A carriage runs on one rail on top of a beam and one on the beam's front. Design the plate that hangs from the carriage's deck and holds the front guide blocks. The datum is the front rail's centreline, at the middle block.

- Three blocks at -208, 0 and 208 mm, each 97 mm long and 90 mm high. Each has four M10 threads, 16 mm deep, at 52 x 72 mm.
- The deck is 25.4 mm thick steel. Its underside is 144.4 mm above the rail line, and its front edge runs from -267 to 250 mm.
- The blocks' mounting faces must lie in one plane, 2 mm in front of that edge.
- A sheet cover needs two M5 fixings, at 98 and 198 mm, 159 mm above the rail line.

With the arm fully out, the plate presses the blocks onto the rail with about 16 kN in all. Yearly need: 300.

The plate works as a cantilever below the deck, with 16 kN acting 144 mm down. In 19 mm plate, welded along 517 mm of deck edge, that gives 2.3 kN m over 31,300 mm³, or about 75 MPa. S235 yields at 235 MPa and welds to the steel deck.

It measures 530 x 222 mm, covers all three blocks and ends flush with the deck's top.

Welding pulls the plate, so the blocks' seat is milled afterwards: 2 mm off a band 99 mm high over the full width. This puts all three mounting faces in one plane, 2 mm in front of the deck's edge as required.

Twelve holes for M10 screws are counterbored 10.5 mm deep, which sinks the heads and leaves 6.5 mm of steel under them. An M10 x 20 then reaches 13.5 mm into the block's 16 mm thread. The plate is plasma-cut, drilled and counterbored flat, before it joins the deck. The cover's two M5 threads go right through.

The part in FreeCAD (millimetres):

```python
"""Front plate.

The middle block is at x = -38; y runs up from the front rail's centreline, z forward from the deck's front edge.
"""

import FreeCAD as App
import Part
from FreeCAD import Vector

PLATE_19 = 19.05
PLATE_25 = 25.4
CLEARANCE = {3: 3.4, 4: 4.5, 5: 5.5, 6: 6.6, 8: 9, 10: 11, 12: 13.5, 16: 17.5}
COUNTERBORE = {4: 8, 5: 10, 6: 11, 8: 15, 10: 18}
SEAT_STOCK = 2

GUIDE_TOP = 42
GUIDE_ALONG, GUIDE_ACROSS = 52, 72
GUIDE_THREAD = 10
BEAM_H = 152.4
PAD_T = 6
BEAM_Z = 353
BEAM_TOP = BEAM_Z + BEAM_H
BLOCK_SEAT_W = 94
FRONT_RAIL_Z = 407
BLOCK_X = (-246, -38, 170)
DECK_Z = BEAM_TOP + PAD_T + GUIDE_TOP - SEAT_STOCK
DECK_TOP = DECK_Z + PLATE_25
APRON_X, APRON_Z = (-305, 225), 355


def grid(across, up, at=(0, 0)):
    return [(at[0] + i * across / 2, at[1] + j * up / 2) for i in (-1, 1) for j in (-1, 1)]


FRONT_BLOCK_GRIP = PLATE_19 - SEAT_STOCK - 10.5
FRONT_BLOCK_SCREWS = [Vector(x, y, SEAT_STOCK + FRONT_BLOCK_GRIP)
                      for block_x in BLOCK_X for x, y in grid(GUIDE_ALONG, GUIDE_ACROSS, (block_x, 0))]
COVER_SCREWS = [Vector(x, DECK_Z + 15 - FRONT_RAIL_Z, PLATE_19) for x in (60, 160)]


def bore(seats, d, start, end):
    """Holes of diameter d from `start` to `end` below each seat."""
    return [Part.makeCylinder(d / 2, end - start, seat - Vector(0, 0, end)) for seat in seats]


bottom = APRON_Z - FRONT_RAIL_Z
width = APRON_X[1] - APRON_X[0]
corner = Vector(APRON_X[0], bottom, 0)

plate = Part.makeBox(width, DECK_TOP - APRON_Z, PLATE_19, corner)
plate = plate.makeFillet(4, [e for e in plate.Edges if e.BoundBox.ZLength > PLATE_19 / 2])
plate = plate.cut(Part.makeBox(width, BLOCK_SEAT_W / 2 - bottom, SEAT_STOCK, corner))  # the blocks' seat

# clearance holes, counterbored for the sunk heads
plate = plate.cut(bore(FRONT_BLOCK_SCREWS, CLEARANCE[GUIDE_THREAD], -0.5, FRONT_BLOCK_GRIP + 0.5))
plate = plate.cut(bore(FRONT_BLOCK_SCREWS, COUNTERBORE[GUIDE_THREAD], -35, 0))

# tapped holes, through the plate
plate = plate.cut(bore(COVER_SCREWS, 5, -0.5, PLATE_19 + 0.5))

result = plate
Part.show(result)
```
